- One of four air-driven fingers that curl round fruit of 50 to 80 mm. 800 a year.
- Datum: a point 26 mm from the tool axis. The root axis runs outward through it, 30° above level; the root plane is square to that axis.
- Behind the plane: a 5 mm lip with an oval notch of 16.7 × 12.7 mm, then a flat air seat 2.4 mm further back.
- Below the axis: a recess in the cover, 26.7 wide, 11.35 deep, corners 6.85, its floor 1.85 mm behind the plane. The cover's surface leans out 17° from the plane.
- Inside the root: a hollow oval plug, 14.4 × 10.4 mm, with a 16 × 12 mm rim 1 mm thick on the seat.
- Air: 60 kPa below ambient to 100 above, relief at 110. Vacuum must curl the finger backward.
- Unpressurised, opposite tips stand at least 90 mm apart.
- Load 0.74 N, about 70 mm from the root. One million cycles, food contact, juice.

The finger has to be spring, seal and actuator at once, so I mould it in one piece from food-grade silicone of 55 Shore A. A 3 mm strip keeps its length while nine folds behind it open under pressure. At 100 mm long and bent 130°, it lies on a 44 mm radius, right for an 80 mm fruit.

It is moulded with 100° of curl, which leaves 100 mm between vented tips. The troughs cut into the sides as well as the back, so that vacuum closes the folds without caving them in. The wall is about 1.5 mm at the sides and 2 mm at the foot on the strip.

The 3 mm flange is squeezed by a fifth in its 2.4 mm gap and seals itself. Neck and bulge are 0.15 mm a side larger than their notches, which closes the joint below the surface. The bulge's front edges are sharp, to close it at the surface too: a 1 mm round on the lower one would leave a groove up to 1.5 mm deep against the cover, where juice would sit. The 14 × 10 mm port has two thirds of a crest's inner girth, so the steel core comes out at about 50 % stretch. Ballooning pressure and life need testing.

The model, in CadQuery:

```python
"""Finger. The origin is the brief's datum. It is drawn with z out along the root axis and y to the gripping side, then turned about x by LEAN, 78 degrees."""

import math
import cadquery as cq

NECK_W, NECK_H = 17, 13
LIP_T = 5  # of the notched lip in front of the flange
FLANGE_PROUD, FLANGE_T = 3, 3
FLANGE_GAP = 2.4  # between lip and seat: the flange is squeezed by a fifth, and is its own gasket
BULGE_W, BULGE_H, BULGE_CORNER = 27, 11.5, 7
BULGE_FROM, BULGE_LEAN = -2, 17  # its face leans out, to lie level with the cover; its edges are sharp, as a round would leave a groove for juice
ROOT_BORE_W, ROOT_BORE_H = 14, 10  # the root's air port: like the troughs it has two thirds of a crest's girth, so the core strips out at half stretch
FOLDS, FOLD_PITCH = 9, 9
NECK_L, TIP_L = 10, 9
STRIP_W, STRIP_T, STRIP_LEAD, STRIP_CORNER = 17.6, 3, 3, 7  # the lead: the strip starts so far before the first fold
SADDLE_W, SADDLE_H = 15, 4.5  # fills the cleft between the strip's lead and the neck
SPINE_Y = 7  # from the root's axis to the middle of the strip, which keeps its length
RIB_H, RIB_L, RIB_PITCH = 0.7, 17, 3
FOOT_W, FOOT_FLARE = 15.6, 2.4  # of the bellows, on the strip; a narrow section's foot is so much wider than its middle
FOOT_WALL = 2  # where the bellows works hardest, on the strip; the folds' sides taper to 1.5 and their flanks are 1.4
FOLD = [(0, 14.4, 14.6), (0.09, 16.2, 17), (0.21, 18.1, 19.4), (0.33, 19.2, 21.2), (0.47, 20, 23.2)]
FOLD_ROOM = [(0, 11.4, 13), (0.06, 11.6, 13.2), (0.13, 12.4, 14.1), (0.22, 14.2, 16.2), (0.35, 16.1, 18.9), (0.5, 17, 20.8)]
END_WALL = 2  # of the first fold, all round the neck
TIP = [FOLD[0], (0.2, 15, 14.4), (0.45, 14.2, 12.4), (0.7, 11.2, 8.6), (0.9, 7.6, 4)]
TIP_ROOM = [FOLD_ROOM[0], (0.2, 11.4, 12.4), (0.45, 9.8, 9.4)]
NECK_CURL, FOLD_CURL = -10, 11
OUTER_FOLD = 9
SUPPORT_RIM = 1
SUPPORT_RIM_T = 1
LEAD_IN = 0.5
SEAT = -LIP_T - FLANGE_GAP
RIM_W, RIM_H = ROOT_BORE_W + 2 * SUPPORT_RIM, ROOT_BORE_H + 2 * SUPPORT_RIM
LENGTHS, CURLS = (NECK_L, *[FOLD_PITCH] * FOLDS, TIP_L), (NECK_CURL, *[FOLD_CURL] * (FOLDS + 1))
STARTS = [sum(LENGTHS[:k]) for k in range(len(LENGTHS) + 1)]
LEAN = sum(CURLS[:OUTER_FOLD])  # the finger's own z runs along it where its outer folds begin: so many degrees from its root's axis


def station(along):
    """The plane across a finger, so far along the middle of its strip: x across, y to the gripping side."""
    y, z, heading = SPINE_Y, 0, 0
    for start, length, turn in zip(STARTS, LENGTHS, CURLS):
        run = min(max(along - start, 0), length)
        radius = length / math.radians(turn)
        after = heading + run / radius
        y, z, heading = y + radius * (math.cos(heading) - math.cos(after)), z + radius * (math.sin(after) - math.sin(heading)), after
    return cq.Plane(origin=(0, y, z), xDir=(1, 0, 0), normal=(0, math.sin(heading), math.cos(heading)))


def arch(plane, width, height, foot, floor):
    """A section of the bellows, standing on a floor so high over the gripping face."""
    base, rise, foot = STRIP_T / 2 - floor, height - floor, min(foot, width + FOOT_FLARE)
    side = [(foot / 2, base), (width / 2, base - 0.5 * rise), (0.36 * width, base - 0.86 * rise)]
    points = [*side, (0, base - rise), *[(-x, y) for x, y in reversed(side)]]
    return cq.Workplane(plane).spline(points).close().val()


def cell(index, rows, foot, floor):
    """The sections of one fold, or of the tip."""
    return [arch(station(STARTS[index] + share * LENGTHS[index]), width, height, foot, floor) for share, width, height in rows]


def far_flank(rows):
    return [(1 - share, width, height) for share, width, height in reversed(rows)]


def neck_planes(end):
    return [station(end * k / 3) for k in range(4)]


def neck_loft(end, width, height):
    """A slot-shaped passage round the root's axis, bent with the neck."""
    return cq.Solid.makeLoft([cq.Workplane(plane).center(0, -SPINE_Y).slot2D(width, height).val() for plane in neck_planes(end)])


def strip():
    """The flat side of a finger, with the cross ribs of its gripping face."""
    first, last = NECK_L - STRIP_LEAD, STARTS[-1]
    stations = [station(first + (last - first) * k / (2 * FOLDS)) for k in range(2 * FOLDS + 1)]
    inner, outer = [
        [plane.toWorldCoords((0, side * STRIP_T / 2)).toTuple()[1:] for plane in stations] for side in (-1, 1)
    ]
    band = (
        cq.Workplane("YZ", origin=(-STRIP_W / 2, 0, 0))
        .spline(inner)
        .lineTo(*outer[-1])
        .spline(outer[-2::-1], includeCurrent=True)
        .close()
        .extrude(STRIP_W)
    )
    band = (
        band.faces(cq.selectors.NearestToPointSelector(stations[-1].origin.toTuple()))
        .edges("not |X")
        .fillet(STRIP_CORNER)
    )
    rib = cq.Workplane("XY").cylinder(RIB_L, RIB_H).rotate((0, 0, 0), (0, 1, 0), 90).val()
    ribs = [
        rib.moved(cq.Location(station(along)) * cq.Location((0, STRIP_T / 2, 0)))
        for along in range(NECK_L + 1, last - STRIP_CORNER, RIB_PITCH)
    ]
    return band.union(cq.Workplane("XY").newObject(ribs))


def finger_skin():
    back = far_flank(FOLD)
    skin = cq.Workplane("XY")
    for index in range(1, FOLDS + 1):
        for rows in (FOLD, [FOLD[-1], back[0]], back):
            skin = skin.union(cq.Solid.makeLoft(cell(index, rows, FOOT_W, STRIP_T / 2)))
    skin = skin.union(cq.Solid.makeLoft(cell(FOLDS + 1, TIP, FOOT_W, STRIP_T / 2)))
    skin = skin.union(strip())
    # Neck, flange and the bulge that lies in the cover
    skin = skin.union(neck_loft(NECK_L + FOLD[3][0] * FOLD_PITCH, NECK_W, NECK_H))
    saddle = cq.Solid.makeLoft([
        cq.Workplane(station(along)).center(0, -SADDLE_H / 2).rect(SADDLE_W, SADDLE_H).val()
        for along in (NECK_L - STRIP_LEAD, NECK_L + END_WALL / 2)
    ])
    lip = cq.Workplane("XY").slot2D(NECK_W, NECK_H).extrude(-LIP_T)
    flange = (
        cq.Workplane("XY", origin=(0, 0, -LIP_T))
        .slot2D(NECK_W + 2 * FLANGE_PROUD, NECK_H + 2 * FLANGE_PROUD)
        .extrude(-FLANGE_T)
        .faces(">Z")
        .edges()
        .fillet(LEAD_IN)
    )
    bulge = (
        cq.Workplane("YZ", origin=(-BULGE_W / 2, 0, 0))
        .polyline([
            (0, BULGE_FROM),
            (-BULGE_H, BULGE_FROM),
            (-BULGE_H, BULGE_H * math.tan(math.radians(BULGE_LEAN))),
            (0, 0),
        ])
        .close()
        .extrude(BULGE_W)
        .edges("|Z and <Y")
        .fillet(BULGE_CORNER)
    )
    return skin.union(saddle).union(lip).union(flange).union(bulge)


def finger_room():
    """The air space: closed at the tip, open only at the root's port, with a passage under the troughs"""
    foot, rows = FOOT_W - 2 * FOOT_WALL, FOLD_ROOM + far_flank(FOLD_ROOM[:-1])
    end_wall = cq.Workplane(station(NECK_L + END_WALL)).rect(50, 50).extrude(-FOLD_PITCH)
    room = cq.Workplane(obj=cq.Solid.makeLoft(cell(1, rows, foot, STRIP_T))).cut(end_wall)
    for index in range(2, FOLDS + 1):
        room = room.union(cq.Solid.makeLoft(cell(index, rows, foot, STRIP_T)))
    room = room.union(cq.Solid.makeLoft(cell(FOLDS + 1, TIP_ROOM, foot, STRIP_T)))
    room = room.union(neck_loft(NECK_L + FOLD_PITCH / 2, ROOT_BORE_W, ROOT_BORE_H))
    port = cq.Workplane("XY").slot2D(ROOT_BORE_W, ROOT_BORE_H).extrude(-LIP_T - FLANGE_T)
    rim = (
        cq.Workplane("XY", origin=(0, 0, SEAT + SUPPORT_RIM_T))
        .slot2D(RIM_W, RIM_H)
        .extrude(FLANGE_GAP - FLANGE_T - SUPPORT_RIM_T)
    )
    return room.union(port).union(rim)


finger = finger_skin().cut(finger_room()).rotate((0, 0, 0), (1, 0, 0), LEAN)

result = finger
```
